This panel covers the running gear along one side of a delivery robot, and carries sensors and a marker lamp. Use x from the drive axle (nose negative) and z from the ground.

- Room: end covers start at x ±502, and the deck's underside is at z 498.
- Castors swivel about x ±478 and sweep a radius of 173 mm, out past the panel.
- M6 nuts behind it: x 0, ±250 and ±410 at z 480, and one at x 257, z 150. The end of a shaft at x -233, z 161 takes an M10 screw.
- Two ultrasonic sensors, 18 mm heads with screws 36 mm apart, at x ±202, z 372.
- One lamp at x 0, z 431, with tapping screws 214 mm apart and a lead behind it.
- Rain and road spray.
- 40 a year, for left and right sides in equal numbers.

All the fixings lie at the same x and z on both sides of the robot. A flat panel without folds therefore fits left and right alike, and there is one drawing and one spare. I cut it by laser from 2 mm 5052 aluminium and powder coat both faces.

It is 1,003 mm long, which leaves 0.4 mm to each end cover, and runs from z 125 to 498. Arches of 193 mm radius around x ±478 give the castors 20 mm more than their widest sweep. Their lower corners are rounded to 6 mm.

Flat sheet this long would flap at the bottom, so it is held there twice: by an M6 screw at x 257 and an M10 screw in the shaft's end, besides five screws along the top. The sensors get 18.6 mm holes, and the lamp a 12 mm hole for its lead.

The part in CadQuery (millimetres):

```python
"""Side skirt. Symmetric about its own y = 0, so that one piece serves both sides."""

import cadquery as cq

DECK_Z = 500
DECK_T = 2
SKIRT_Z = 125
COVER_T = 2
SEAM = 0.4
SLOT_X = 502  # the end covers start here
ARCH_R, ARCH_Z, ARCH_TOE = 193, 151, 6
SKIRT_SCREW_X, SKIRT_SCREW_Z = (-410, -250, 0, 250, 410), 480
STAY_X, STAY_SCREW_Z = 257, 150
SONAR_D = 18
SONAR_SCREWS = 36
SKIRT_SONAR_X, SKIRT_SONAR_Z = 202, 372
LAMP_SCREWS = 214
MARKER_Z = 431
PIVOT_X, PIVOT_Z = -233, 161
CASTOR_X = 478
CLEAR = {3: 3.4, 4: 4.5, 5: 5.5, 6: 6.6, 8: 9, 10: 11, 12: 12.4, 20: 20.4}
PILOT = 2.6  # for 3.5 mm tapping screws
SIDES = (-1, 1)  # toward the nose, toward the tail


def pierce(d, places, length=16):
    """Holes along y at each (x, z), reaching equally far to both sides."""
    return cq.Workplane("XZ").pushPoints(places).circle(d / 2).extrude(length / 2, both=True)


def pair(places, apart):
    return [(x + s * apart / 2, z) for x, z in places for s in SIDES]


def arch(x):
    return (
        cq.Workplane("XY", origin=(x, 0, 0))
        .box(2 * ARCH_R, 2 * COVER_T, ARCH_Z + ARCH_R, centered=(True, True, False))
        .edges("|Y and >Z")
        .fillet(ARCH_R - 0.5)
    )


sonars = [(s * SKIRT_SONAR_X, SKIRT_SONAR_Z) for s in SIDES]
lamps = [(0, MARKER_Z)]
screws = [(x, SKIRT_SCREW_Z) for x in SKIRT_SCREW_X] + [(STAY_X, STAY_SCREW_Z)]

skirt = cq.Workplane("XY", origin=(0, 0, SKIRT_Z)).box(
    2 * (SLOT_X - SEAM), COVER_T, DECK_Z - DECK_T - SKIRT_Z, centered=(True, True, False)
)
for s in SIDES:
    skirt = skirt.cut(arch(s * CASTOR_X))

result = (
    skirt.edges("|Y and <Z")
    .fillet(ARCH_TOE)
    .cut(pierce(SONAR_D + 0.6, sonars))
    .cut(pierce(CLEAR[3], pair(sonars, SONAR_SCREWS)))
    .cut(pierce(PILOT, pair(lamps, LAMP_SCREWS)))
    .cut(pierce(12, lamps))
    .cut(pierce(CLEAR[6], screws))
    .cut(pierce(CLEAR[10], [(PIVOT_X, PIVOT_Z)]))
)
```
